Two heavy joints in a demolition arm use the same pin; 80 are needed a year. Measured from the joint's middle, the fixed bosses run from 105 to 160 mm on each side and are bored 70 mm. Between them turns a greased bronze-bushed eye up to 209 mm wide, also of 70 mm bore. The worst load is 480 kN across the pin, from a cylinder at relief pressure, with hammering from a breaker. At each end a slit sleeve, 22 mm long and tapered inside by 1 in 6 on the radius, is driven inward by a cap with a 22 mm hole and must lock the pin without play. Fitters have to be able to draw it on site.

Bending decides this one. Half the load, 240 kN, acts at each side, and the boss bears on the pin's straight part about 66 mm outside the middle of that half. That is 16 kN m on a 70 mm bar, or some 480 MPa at relief. Mild steel would yield, so it is 42CrMo4 in the tempered state.

The body is ground to 69.92 mm, which slides through boss and bush, and induction-hardened where the bronze runs. Each end tapers over 27 mm at 1 in 6 on the radius, to match the sleeve. Driving the sleeve up the cone spreads it in the boss and takes out the play that a plain pin would hammer wider.

The pin is 314 mm long, so its ends stand 3 mm inside the bosses and the cap presses the sleeve, not the pin. An M20 thread, 35 mm deep, in each end pulls the cap in, and later takes a puller.

The part in build123d (millimetres):

```python
"""Elbow pin."""

import math
from collections import namedtuple
from build123d import *

Tap = namedtuple("Tap", "d mouth into depth blind")
Z = Vector(0, 0, 1)
SIDES = (-1, 1)


def taps(d, mouths, into, depth, blind=False):
    return [Tap(d, Vector(mouth), Vector(into), depth, blind) for mouth in mouths]


def bearing(a, b):
    return math.degrees(math.atan2(b[1] - a[1], b[0] - a[0]))


PITCH = {3: 0.5, 5: 0.8, 6: 1, 8: 1.25, 10: 1.5, 12: 1.75, 14: 1.5, 16: 2, 20: 2.5, 22: 1.5, 27: 2, 50: 1.5}
CORE = {3: 2.5, 5: 4.2, 6: 5, 8: 6.8, 10: 8.5, 12: 10.2, 14: 12.5, 16: 14, 20: 17.5, 22: 20.5, 27: 25}
MAIN_PIN = 70
PIN_PLAY = 0.08
ELBOW_FORK = 160
PIN_BACK, PIN_THREAD, CONE_LENGTH, CONE_SLOPE = 3, 35, 27, 1 / 6  # the pin stands back from the boss's face


def path(points, closed=True):
    """Lines through points (x, y), with rounded corners (x, y, r) and lobes."""
    spots = [(Vector(*p[:2]), *(*p, 0, 0)[2:4]) for p in points]
    runs = []
    for (a, _, ra), (b, _, rb) in zip(spots, spots[1:] + spots[:closed]):
        heading = math.radians(bearing(tuple(a), tuple(b))) - math.asin((rb - ra) / (b - a).length)
        way, right = Vector(math.cos(heading), math.sin(heading)), Vector(math.sin(heading), -math.cos(heading))
        runs.append([a + right * ra, b + right * rb, way])
    corners = list(zip(runs, runs[1:] + runs[:closed], spots[1:] + spots[:closed]))
    for before, after, (_, r, _) in corners:
        back = r * math.tan(math.radians(before[2].get_angle(after[2])) / 2)
        before[1], after[0] = before[1] - before[2] * back, after[0] + after[2] * back
    arcs = [Edge.make_tangent_arc(before[1], before[2], after[0]) for before, after, (_, r, big) in corners if r or big]
    return Wire([Edge.make_line(a, b) for a, b, _ in runs] + arcs)


def turned(points, axis=Axis.Z, mode=Mode.ADD):
    """Revolves a half section of points (radius, place along the axis)."""
    plane = Plane.XZ if axis == Axis.Z else Plane.YX
    add(Solid.revolve(plane.location * Face(path(points)), 360, axis), mode=mode)


def tap(*groups):
    """Tapped holes at their major diameter; a blind one is drilled three pitches deeper."""
    cutters = []
    for hole in (hole for group in groups for hole in group):
        plane = Plane(hole.mouth, z_dir=hole.into)
        cutters.append(Solid.make_cylinder(hole.d / 2, hole.depth, plane))
        if hole.blind:
            cutters.append(Solid.make_cylinder(CORE[hole.d] / 2, 3 * PITCH[hole.d], plane.offset(hole.depth)))
    add(cutters, mode=Mode.SUBTRACT)


def pin_taps(half, d=20, back=PIN_BACK):
    return [hole for s in SIDES for hole in taps(d, [(0, 0, s * (half - back))], -s * Z, PIN_THREAD, True)]


d = MAIN_PIN
half = ELBOW_FORK
thread = 20
back = PIN_BACK
cone = CONE_LENGTH

r, end = (d - PIN_PLAY) / 2, half - back
tip = r - cone * CONE_SLOPE
with BuildPart() as part:
    turned([(0, -end), (tip, -end), (r, cone - end), (r, end - cone), (tip, end), (0, end)])
    tap(pin_taps(half, thread, back))

result = part.part
```
